This piece closes the top of a syringe pump's drive frame and holds the upper ends of the lead screw and two guide rods. Heights are from the top of the rear post, distances from the back of the front plate. The plate's cheeks stand 38 mm apart, with M2.5 screw holes 4.5 mm back and 3 mm up. The rods, ground to 6 f7 (5.98 mm), are 9.5 mm back and 11 mm either side of centre. The screw is 27.5 mm back; its 13 x 5 mm bearing starts 1 mm below the datum and carries a disc spring and a 7 x 13 mm shim, together 0.8 mm high. The post has M3 threads 48.5 mm back, 13 mm either side. A stalled screw pushes up with 500 N, and each rod pushes sideways with up to 183 N. A motor bracket lies 8 mm above the datum. We need 1,500 a year.

Screw and rods must stay parallel, so their seats are bored in one set-up in a milled 6061 plate, 37.95 mm wide to slip between the cheeks. It is 6 mm thick, which leaves 2 mm under the motor bracket.

The bearing seat is 13.01 mm, a sliding fit, because the outer ring must move under its spring. It is 4.8 mm deep, the height of bearing, spring and shim above the datum. The 1.2 mm lip left above is the upward stop: 500 N on π × 13 × 1.2 mm is 10 MPa in shear. Its bore is 10 mm.

The rod holes are 5.99 mm with broken mouths. The post screws sit in counterbores 3 mm deep, and M2.5 threads enter both side edges at mid-thickness.

The part in FreeCAD (millimetres):

```python
"""Shelf.

The origin lies on the centre line, level with the top of the post, at the front
plate's front face: y is 5.5 mm more than the distance from the plate's back.
SHELF_Z, UPPER_Z, PRELOAD_Z and the heights in FRAME_SCREWS count from the
frame's foot, 77 mm below the origin.
"""

import FreeCAD as App
import Part
from FreeCAD import Vector

UNF, UNC = 6.35, 2.845  # 1/4-28 UNF; 4-40 UNC
PITCH = {2: 0.4, 2.5: 0.45, 3: 0.5, 4: 0.7, UNF: 0.907, UNC: 0.635}
CLEAR = {2: 2.2, 2.5: 2.7, 3: 3.2}
RUN_OUT = 1  # drilled below the thread of a blind hole
BREAK = 0.3  # chamfer at the mouths of seats
CBORE = 6  # for an M3 cap screw
PLATE, CHANNEL = 5.5, 38
BLOCK_W = CHANNEL - 0.05  # slips between the cheeks
FRAME_SCREWS = [(10, 9.5), (10, 80)]  # y, z; the second pair is the shelf's
SIDE_THREAD = 6.5
SCREW_Y = 33
SHELF_WEB = 3
UPPER_BEARING = (4, 13, 5, 6.9)
UPPER_Z = 76
UPPER_LIP = 10
UPPER_SEAT = UPPER_BEARING[1] + 0.01  # H7: the upper ring slides
PRELOAD_H = 0.3
UPPER_SHIM = (7, 13, 0.5)  # thinner rings are added at assembly, until the spring stands 0.02 to 0.12 short of flat
SHELF_Z, SHELF_T = 77, 6
PRELOAD_Z = UPPER_Z + UPPER_BEARING[2]
UPPER_DEPTH = PRELOAD_Z + PRELOAD_H + UPPER_SHIM[2] - SHELF_Z
ROD_SEAT = 5.99
ROD_X = 11
ROD_Y = 15
POST_Y = 54
POST_T = 6
POST_SCREW_X = 13

UP = Vector(0, 0, 1)


def tapped(d, depth, point, direction):
    """A blind thread from point along direction."""
    return [
        Part.makeCylinder(d / 2, depth, point, direction),
        Part.makeCylinder((d - PITCH[d]) / 2, depth + RUN_OUT, point, direction),
    ]


def lead_in(d, point):
    """Breaks the mouth of a seat that opens downwards at point."""
    return Part.makeCone(d / 2 + BREAK, d / 2 - BREAK, 2 * BREAK, point, UP)


def side_threads(y, z):
    tools = []
    for s in (-1, 1):
        tools += tapped(2.5, SIDE_THREAD, Vector(s * BLOCK_W / 2, y, z), Vector(-s, 0, 0))
    return tools


def shelf_blank():
    length = POST_Y + POST_T / 2 + 2 - PLATE
    blank = Part.makeBox(BLOCK_W, length, SHELF_T, Vector(-BLOCK_W / 2, PLATE, 0))
    corners = [
        e for e in blank.Edges
        if abs(e.CenterOfMass.z - SHELF_T / 2) < 0.01 and e.CenterOfMass.y > POST_Y
    ]
    return blank.makeFillet(3, corners)


shelf = shelf_blank()

seat = Vector(0, SCREW_Y, 0)
cuts = [
    Part.makeCylinder(UPPER_SEAT / 2, UPPER_DEPTH, seat),
    Part.makeCylinder(UPPER_LIP / 2, SHELF_T, seat),
    lead_in(UPPER_SEAT, seat),
]
for s in (-1, 1):
    rod = Vector(s * ROD_X, ROD_Y, 0)
    cuts += [Part.makeCylinder(ROD_SEAT / 2, SHELF_T, rod), lead_in(ROD_SEAT, rod)]
for s in (-1, 1):
    x = s * POST_SCREW_X
    cuts += [
        Part.makeCylinder(CLEAR[3] / 2, SHELF_T, Vector(x, POST_Y, 0)),
        Part.makeCylinder(CBORE / 2, SHELF_T - SHELF_WEB, Vector(x, POST_Y, SHELF_WEB)),
    ]
cuts += side_threads(FRAME_SCREWS[1][0], FRAME_SCREWS[1][1] - SHELF_Z)

for tool in cuts:
    shelf = shelf.cut(tool)

result = shelf
Part.show(result)
```
